With a screwdriver the user turns this shaft to shift a compass scale, and then locks it. Along its axis, from the inner face of the pinion it carries (2.5 mm bore, 2.4 mm wide), the hole in the case is 7.5 mm across up to 7.2 mm, then 8.2 mm across, and reaches the outside at 15.7 mm. An M3 set screw breaks into the hole from the side at 8.85 mm, and its tip stops 2.2 mm from the axis; it must lock the shaft and also keep it in. The torque is under 10 N mm, rain must not get past, nothing may be magnetic, and output is 1,500 a year.

Rain can creep in along the set screw's thread as well as from outside, so the seal has to lie inboard of it. That fixes the order along the shaft: pinion, seal, lock, head.

The shaft is turned from C360 brass and blackened, 12.6 mm long, so the head stays 3.1 mm below the surface. The pinion is pressed on a spigot 0.03 mm over its bore, enough for so small a torque.

The seal's groove is 5.9 mm across, centred at 5.95 mm. With a 1 mm cord in the 7.5 mm bore the squeeze is 20%. The hole is wider where the set screw breaks in, so the ring passes that edge untouched.

At 8.85 mm a neck 4.4 mm across and 3.1 long takes the 3 mm set screw. Its tip presses on the neck to lock the shaft, and the shoulders on both sides keep the shaft from sliding out. The head fills the wider hole at 8.14 mm and has a 1 mm slot.

The model, in CadQuery:

```python
"""Declination screw."""

import cadquery as cq

DECL_BORE = 7.5
DECL_L = 12.6
DECL_MOUTH = 8.2
PINION_FACE = 2.4
PINION_BORE = 2.5
NECK_D = 4.4
DRIVER_SLOT = (1, 1)
DECL_SEAL_AT, LOCK_AT = 5.95, 8.85  # the seal lies inboard of the lock screw, whose thread would leak


def turned(*points):
    """A piece of revolution about z, from its (radius, z) corners."""
    return cq.Workplane("XZ").polyline(points).close().revolve(360, (0, 0, 0), (0, 1, 0))


r, head, neck, spigot, seal, lock = DECL_BORE / 2 - 0.03, DECL_MOUTH / 2 - 0.03, NECK_D / 2, PINION_BORE / 2 + 0.015, DECL_SEAL_AT, LOCK_AT
screw = turned((0, 0), (spigot - 0.15, 0), (spigot, 0.4), (spigot, PINION_FACE), (neck, PINION_FACE), (neck, seal - 1.35), (r, seal - 1.35),
               (r, seal - 0.75), (2.95, seal - 0.75), (2.95, seal + 0.75), (r, seal + 0.75),
               (r, lock - 1.55), (neck, lock - 1.55), (neck, lock + 1.55), (head, lock + 1.55), (head, DECL_L), (0, DECL_L))
slot_width, slot_depth = DRIVER_SLOT
screw = screw.cut(
    cq.Workplane("XY", origin=(0, 0, DECL_L)).rect(DECL_MOUTH, slot_width).extrude(-slot_depth)
)

result = screw
```
